Dust from a circuit board cutter is caught in this piece, the lower half of a foot that rides on the board. The datum is the spindle's axis at the joint with the flat plate above, which is 89 x 43 mm (x -72.5 to 16.5, y -13.5 to 29.5) and has M3 threads at x -64.5, -38.5 and 8.5, y 19.5. A hose of 19 mm bore opens through that plate at (-58.5, 1.5). The spindle's nose, 10 mm thick, reaches 8.5 mm below the joint, collet included. A plastic ring on the axis touches the board 21.5 mm below the joint; its collar is 10 mm wide and 3.5 mm thick, and its barbed neck suits a 7 mm hole, 3.5 mm long. The board presses on it with 26 N. A fixed plate stands at y 32.5. The operator must see the cutter from the front. 100 a year.

Air has to sweep past the cutter and turn towards the hose, while the front stays open to the eye. With the ring's collar 3.5 mm thick, the body is 18 mm high. I mill it from 6061-T6 to the plate's outline, all hollows from above, and the plate serves as lid.

A chamber 17 mm wide surrounds the spindle's nose with 3.5 mm of room at each side, and runs out through the front. A window of the same width also cuts 7 mm back through the floor, so the board can be seen right up to the ring. The cutter's point stays hidden inside the ring; the operator sees the cutter above it, below the spindle's nose. Between window and ring hole, 3 mm of metal remains.

A channel 15 mm wide and 14.5 mm deep leads to the hose. Its 218 mm² is three quarters of the hose's bore. The floor left below is 3.5 mm thick, as the ring's barb needs. The three M3 screws go up through solid metal behind the channel, with heads sunk 3.5 mm so they stay within the body. The piece is tumbled and anodised.

The model, in CadQuery:

```python
"""Foot body. z is up; the brief's datum, the spindle's axis at the joint with the plate, lies at (4.5, -24.5, -10)."""

import cadquery as cq

FOOT_UP = 1
FRONT = -38
HOLDER_RIGHT = 21
SPINDLE_X = 4.5
SPINDLE_Y = -24.5
SOLE_LEFT, SOLE_REAR, SOLE_PLATE_T, SOLE_BODY_T, SOLE_FLOOR, WINDOW = -68, 5, 9, 18, 3.5, 17
RING_D = 7
SOLE_SEAM = -FOOT_UP - SOLE_PLATE_T
SOLE_Z = SOLE_SEAM - SOLE_BODY_T
HOSE_X = -54
HOSE_Y = -23
CLEARANCE = {3: 3.4, 4: 4.5, 5: 5.5, 6: 6.6}
COUNTERBORE = {3: 6, 4: 7.5, 5: 9.5, 6: 11}
DOWN = (0, 0, -1)

body = cq.Workplane("XY", origin=(SOLE_LEFT, FRONT, SOLE_Z)).box(
    HOLDER_RIGHT - SOLE_LEFT, SOLE_REAR - FRONT, SOLE_BODY_T, centered=False
)

# the chamber round the cutter
chamber = (
    cq.Workplane("XY", origin=(SPINDLE_X, FRONT, SOLE_SEAM))
    .slot2D(2 * (SPINDLE_Y - FRONT + 2) + WINDOW, WINDOW, 90)
    .extrude(SOLE_FLOOR - SOLE_BODY_T)
)

# the air passage to the hose
passage = (
    cq.Workplane("XY", origin=((HOSE_X + SPINDLE_X) / 2, HOSE_Y, SOLE_SEAM))
    .slot2D(SPINDLE_X - HOSE_X + 15, 15)
    .extrude(SOLE_FLOOR - SOLE_BODY_T)
)

window = (
    cq.Workplane("XY", origin=(SPINDLE_X, FRONT, SOLE_SEAM))
    .rect(WINDOW, 14)
    .extrude(-SOLE_BODY_T)
    .edges("|Z")
    .fillet(3.5)
)

ring = (
    cq.Workplane("XY", origin=(SPINDLE_X, SPINDLE_Y, SOLE_Z + SOLE_FLOOR))
    .circle(RING_D / 2)
    .extrude(-SOLE_FLOOR)
)

body = body.cut(chamber).cut(passage).cut(window).cut(ring)

sole_screws = (
    cq.Workplane(cq.Plane(origin=(0, -5, SOLE_Z), xDir=(1, 0, 0), normal=DOWN))
    .add(body)
    .pushPoints([(x, 0) for x in (-60, -34, 13)])
)
result = sole_screws.cboreHole(CLEARANCE[3], COUNTERBORE[3], 3.5)
```
